- Front end of a long housing over a moving guide and motor. It gives the inner wall, front and top.
- Datum: table top z = 0, cabinet front face x = 0 going back, inner wall's face y = 0 going outward.
- The housing is 149 mm wide and 204 mm high. A flat side plate, 1.5 mm thick, is welded on to close its outside.
- The removable cover starts at x = 56. Its inner lip ends at z = 152. An M3 screw at x = 63, z = 161 holds the lip to a 3 mm tab, which is welded behind the inner wall at x = 42 to 70, z = 153 to 169.
- A feeder opening starts at x = 197. The lip above it tops out at z = 104.
- A bridge plate, a belt and the edge of a belt clamp pass through the inner wall at z = 111 to 146 and come forward to x = 125.
- Inside, a 36 mm pulley turns at x = 44, z = 133, with a belt on it. The end of its stud is at y = 1.96.
- Fixings: M4 threads behind the front at y = 48.5, z = 24 and 107.5.
- 300 a year, indoors.

One bent sheet gives three of the closed sides. The inner wall is the floor of a pan, and flanges along its front, bevel and top edges turn outward by 147.5 mm. The welded side plate brings the width to 149 mm. The material is 1.5 mm DC01, laser-cut and bent with 1.5 mm inner radii.

The front rises 163 mm, then a 41 mm bevel takes off the corner and still clears the pulley. The top strip ends at x = 55.5, 0.5 mm before the cover.

Behind x = 110 the inner wall is notched down to z = 104, in line with the lip of the feeder opening. The cover's lip, at z = 152, bounds the notch above. The moving parts pass with 6 mm above and 7 mm below, and stop 15 mm short of the notch's front edge. A notch that began at x = 34 would leave the pulley open to fingers where the belt runs on to it. Here the wall covers the pulley and goes on 48 mm behind its rim, though fingers that reach in through the notch and forward can still touch it. From x = 55.5 to 110 the wall ends at z = 151.5, 0.5 mm under the cover's lip. It clears the pulley's stud by 0.46 mm.

The front has two 4.5 mm holes for the M4 fixing screws, at y = 48.5, z = 24 and 107.5. The sheet is powder coated after its side plate and tab are welded on, with the tab's thread plugged, so the welds are covered too.

The model, in build123d:

```python
"""Far front end. Here x runs back from the front face, y up from the table and z outward: the brief's x, z and y."""

from math import acos, tan
from build123d import *

LENGTH = 800
HEIGHT = 1060
HALF = LENGTH / 2
SHEET = 1.5  # panels and covers; every bend has an inner radius of one thickness
TABLE_Z = 856
FAR_W = 149
BEVEL = 41
SEAM_X, SEAM = 344, 0.5  # where the covers meet the ends, and the gap there
FAR_MOUTH = 203
SLOT_X, SLOT_Z, SLOT_TOP = 290, 960, 1008  # slot for the beam in the inner faces; it ends short of the belt's front pulley
FIX_D, FIX_Y, FIX_Z = 4.5, (24, 107.5), 48.5  # holes in the front for the M4 fixing screws


def slab(outline, thickness, plane=Plane.XY, radius=0, mode=Mode.ADD):
    """An outline, extruded along its plane's normal."""
    with BuildSketch(plane) as face:
        Polygon(*outline, align=None)
        if radius:
            fillet(face.vertices(), radius)
    extrude(face.sketch, amount=thickness, dir=plane.z_dir, mode=mode)


def rectangle(x, y):
    return [(x[0], y[0]), (x[1], y[0]), (x[1], y[1]), (x[0], y[1])]


def lefts(line):
    return [(b - a).normalized().rotate(Axis.Z, 90) for a, b in zip(line, line[1:])]


def fold(points, t, plane, span):
    """Bent sheet: the points follow one face of it in section, and the metal lies to their left."""
    line = [Vector(p) for p in points]
    normals = lefts(line)
    pairs = list(zip(normals[:1] + normals, normals + normals[-1:]))
    other = [p + (m + n) * t / (1 + m.dot(n)) for p, (m, n) in zip(line, pairs)]
    with BuildSketch(plane.offset(span[0])) as section:
        Polygon(*line, *other[::-1], align=None)
        for p, q, (m, n) in list(zip(line, other, pairs))[1:-1]:
            outer, inner = (p, q) if m.cross(n).Z > 0 else (q, p)
            fillet(section.vertices().sort_by_distance(inner)[0], t)
            fillet(section.vertices().sort_by_distance(outer)[0], 2 * t)
    extrude(section.sketch, amount=span[1] - span[0], dir=plane.z_dir)


def pan(rim, rest, height, plane=Plane.XY, t=SHEET):
    """A sheet with a flange along each edge of the rim; the rest closes its outline. The flanges meet at the corners."""
    ring = rim + rest
    if sum(a[0] * b[1] - b[0] * a[1] for a, b in zip(ring, ring[1:] + ring[:1])) < 0:
        ring = rim[::-1] + rest[::-1]
    corners = [Vector(p) for p in ring]
    normals = lefts(corners + corners[:1])
    flanged = [not rest or k < len(rim) - 1 for k in range(len(ring))]
    floor, mitres = [], []
    for k, corner in enumerate(corners):
        m, n = normals[k - 1], normals[k]
        c = m.dot(n)
        floor.append(corner + ((m - n * c) * flanged[k - 1] + (n - m * c) * flanged[k]) * 2 * t / (1 - c * c))
        mitres.append(t * tan(acos(c) / 2) + 0.1 if flanged[k - 1] and flanged[k] else 0)
    slab(floor, t, plane)
    for k, (a, b) in enumerate(zip(corners, corners[1:] + corners[:1])):
        if flanged[k]:
            start, end, length = mitres[k], mitres[(k + 1) % len(ring)], (b - a).length
            section = Plane(plane.location * Location(Plane(a, x_dir=normals[k], z_dir=b - a)))
            fold([(0, height), (0, 0), (3 * t, 0)], t, section, (2 * start, length - 2 * end))
            slab(rectangle((0, t), (2 * t, height)), length - start - end, section.offset(start))


def end_outline(front, mouth, seam_z, slot_x=SLOT_X):
    """A housing's end in side view, from the table's corner: its flanged rim, and the rest. With no seam_z it has the beam's slot."""
    seam_x, top = SEAM_X + SEAM, SLOT_TOP - SEAM * (slot_x < SEAM_X)
    rim = [(HALF, TABLE_Z)] + ([(HALF, HEIGHT - BEVEL), (HALF - BEVEL, HEIGHT)] if front else [(HALF, HEIGHT)]) + [(seam_x, HEIGHT)]
    rest = [(seam_x, seam_z), (mouth, seam_z)] if seam_z else [(seam_x, top), (slot_x, top), (slot_x, SLOT_Z), (mouth, SLOT_Z)]
    sign = -1 if front else 1
    return [[(sign * (x - HALF), z - TABLE_Z) for x, z in part] for part in (rim, rest + [(mouth, TABLE_Z)])]


front = True
width = FAR_W
mouth = FAR_MOUTH
seam_z = None

with BuildPart() as end:
    pan(*end_outline(front, mouth, seam_z), width - SHEET)
    with Locations(*[Plane((0, y, FIX_Z), z_dir=(1, 0, 0)) for y in FIX_Y]):
        Cylinder(FIX_D / 2, 4 * SHEET, mode=Mode.SUBTRACT)

result = end.part
```
